Owners lift the dirt basket out of our pool robot by its lid, then open the lid to empty it. In place, the lid also has to close the hole in the deck round the basket, so the pump doesn't draw from above.

Take the middle of the basket's rim as datum. The basket is 200 × 116 mm with 2.2 mm walls, and its rim stands out 2.5 mm. At each end (x ±100) a ledge 28 mm long stands out to x 102.5, its underside 22 mm below the rim. The deck lies 0.3 mm below the rim, and its hole is 214 × 124 mm. A duct passes 5.7 mm above the rim. A handle 92 × 18 mm and 27.4 mm tall stands in the middle on two feet 74 mm apart, screwed from below with 3.5 mm screws; its top must come 5.6 mm above the rim. Lifting takes up to 40 N, and the duct presses the handle down with 36 N. Air must get out as the basket floods. 20,000 a year.

With 27.4 mm of handle and only 5.6 mm above the rim, the handle has to be sunk. So the lid has a well, 110 × 62 mm, with its floor 21.8 mm below the rim. That leaves 22 mm at the top for the fingers on each side of the grip.

The plate is 219 × 129 mm and laps the deck's hole by 2.5 mm all round. Springs under the basket lift it 0.1 mm, until the handle meets the duct. The plate then stays 0.4 mm above the deck, so a little water still gets past. A short skirt below finds the inside of the basket, and three ribs at each end, from the well to the skirt, stiffen the plate.

A hook at each end, narrowing from 24 mm to 20, snaps under the ledge with 1.6 mm of grip. Lifting puts 20 N on each. PP suits them: it bends again and again without cracking. The mould reaches each barb through a window above it, so it needs no side cores, and the hooks narrow downward for that. Eight 2 mm holes let the air out.

The part in build123d (millimetres):

```python
"""Basket lid. z = 0 lies on the basket's rim; the brim covers the deck's hole, and the handle stands in a well."""

import math
from build123d import *

def mirrored(half):
    """A whole outline from its right half."""
    return [*half, *((-p[0], *p[1:]) for p in reversed(half) if p[0])]


def oblong(width, length, r=0, at=(0, 0)):
    return [(at[0] + i * width / 2, at[1] + j * length / 2, r) for i, j in ((1, -1), (1, 1), (-1, 1), (-1, -1))]


def both(*spots):
    return [(side * x, y) for x, y in spots for side in (-1, 1)]


DRAFT = 0.6  # degrees, on the ribs
SHUT_OFF = 4  # degrees, where one half of a mould shuts on the other
CLEAR = {2.9: 3.2, 3.5: 3.9, 4.2: 4.6}
DECK = 192
COVERED = DECK + 0.3
BASKET_HOLE, OVERLAP = (214, 124), 2.5
BASKET_TOP = COVERED
BASKET_SIZE = (200, 116)
BASKET_WALL = 2.2
BASKET_CATCH = BASKET_TOP - 22
GRIP_SCREWS, WELL, WELL_DEPTH, HOOK = both((37, 0)), (110, 62), 24, 24
LID_RIBS = (-20, 0, 20)  # under the basket's lid
LID_VENTS = both((80, -35), (80, -10), (80, 10), (80, 35))  # the basket's air leaves by these


def slope(degrees=DRAFT):
    return math.tan(math.radians(degrees))


def outline(corners, z=0, grow=0):
    """A closed wire round corners (x, y, radius), moved outward by grow."""
    spots = [Vector(c[0], c[1], z) for c in corners]
    hand = math.copysign(1, sum(a.cross(b).Z for a, b in zip(spots, spots[1:] + spots[:1])))
    bends = []
    for k, corner in enumerate(corners):
        u, v = (spots[k] - spots[k - 1]).normalized(), (spots[(k + 1) % len(spots)] - spots[k]).normalized()
        tip = spots[k] + Vector(u.Y + v.Y, -u.X - v.X) * (hand * grow / (1 + u.dot(v)))
        turn = math.atan2(u.cross(v).Z, u.dot(v))
        if len(corner) > 2 and corner[2]:
            r = max(corner[2] + grow * hand * math.copysign(1, turn), 0.3)
            reach = r * math.tan(abs(turn) / 2)
            bends.append((tip - u * reach, tip + (v - u).normalized() * r * (1 / math.cos(turn / 2) - 1), tip + v * reach))
        else:
            bends.append((tip,))
    edges = []
    for bend, following in zip(bends, bends[1:] + bends[:1]):
        edges += [Edge.make_three_point_arc(*bend)] if len(bend) == 3 else []
        edges.append(Edge.make_line(bend[-1], following[0]))
    return Wire(edges)


def prism(corners, z0, z1, grow=0, draft=0):
    """The outline at z0, carried to z1; it narrows on the way by the draft."""
    if not draft:
        return Solid.extrude(Face(outline(corners, z0, grow)), (0, 0, z1 - z0))
    return Solid.make_loft([outline(corners, z0, grow), outline(corners, z1, grow - abs(z1 - z0) * slope(draft))], ruled=True)


def across(corners, x0, x1, grow=0, draft=0):
    """The same for an outline of (y, z), carried along x."""
    return prism(corners, x0, x1, grow, draft).moved(Location(Plane.YZ))


def lengthwise(corners, y0, y1, grow=0, draft=0):
    """The same for an outline of (x, z), carried along y."""
    return prism(corners, -y0, -y1, grow, draft).moved(Location(Plane.XZ))


def rod(d, z0, z1, at=(0, 0), draft=0):
    """A round post or hole, d across at z0; it narrows toward z1 by the draft."""
    base, high = Plane((*at, z0), x_dir=(1, 0, 0), z_dir=(0, 0, z1 - z0)), abs(z1 - z0)
    return Solid.make_cone(d / 2, d / 2 - high * slope(draft), high, base) if draft else Solid.make_cylinder(d / 2, high, base)


def rib(a, b, root, tip, thick):
    """A straight rib from a to b, thick at its tip and drafted toward its root."""
    side = (Vector(*b) - Vector(*a)).normalized().cross(Vector(0, 0, thick / 2))
    return prism([(p.X, p.Y) for p in (Vector(*a) + side, Vector(*b) + side, Vector(*b) - side, Vector(*a) - side)], tip, root, draft=-DRAFT)


def sides(shape):
    return [shape, shape.mirror(Plane.YZ)]


def well(t=0):
    return prism(oblong(*WELL, 10), BASKET_WALL, BASKET_WALL - WELL_DEPTH - t, t, 3)


def hook_taper():
    """The width of a hook of the basket's lid, which narrows toward its barb."""
    return across(mirrored([(HOOK / 2 + z * slope(SHUT_OFF), z) for z in (-30, 5)]), BASKET_SIZE[0] / 2 - 5, BASKET_SIZE[0] / 2 + 8)


def over_barb(outer):
    """The room over a barb, out to that x: the mould reaches it through a window in the lid, with sides that lean."""
    inner, tip = BASKET_SIZE[0] / 2 + 0.6, BASKET_CATCH - BASKET_TOP - 0.3
    return lengthwise([(inner, tip), (outer, tip), (outer, 4), (inner - (4 - tip) * slope(SHUT_OFF), 4)], -HOOK, HOOK) & hook_taper()


x, catch = BASKET_SIZE[0] / 2 + 2.8, BASKET_CATCH - BASKET_TOP - 0.05
plan = oblong(*BASKET_SIZE, 8)
hook = [(x + 0.2, 1), (x, catch), (x - 1.9, catch), (x - 1.9, catch - 0.8), (x + 0.5, catch - 6), (x + 1.9, catch - 6), (x + 2.4, 1)]
with BuildPart() as lid:
    add([prism(oblong(*BASKET_HOLE, 10), 0, BASKET_WALL, OVERLAP), well(BASKET_WALL)])
    add(prism(plan, 0, -5, -BASKET_WALL - 0.3, 3) - prism(plan, 0, -5, -BASKET_WALL - 2, -1))
    add([rib((-96.4, y), (96.4, y), 1, -9, 1.2) for y in LID_RIBS])
    add(sides(lengthwise(hook, -HOOK, HOOK) & hook_taper()))
    add([well(), *sides(over_barb(x + 0.2) & prism(oblong(*BASKET_HOLE), 0, 4)),
         *(rod(CLEAR[3.5], -WELL_DEPTH - 1, 0, at) for at in GRIP_SCREWS), *(rod(2, -1, 3, at) for at in LID_VENTS)], mode=Mode.SUBTRACT)

result = lid.part
```
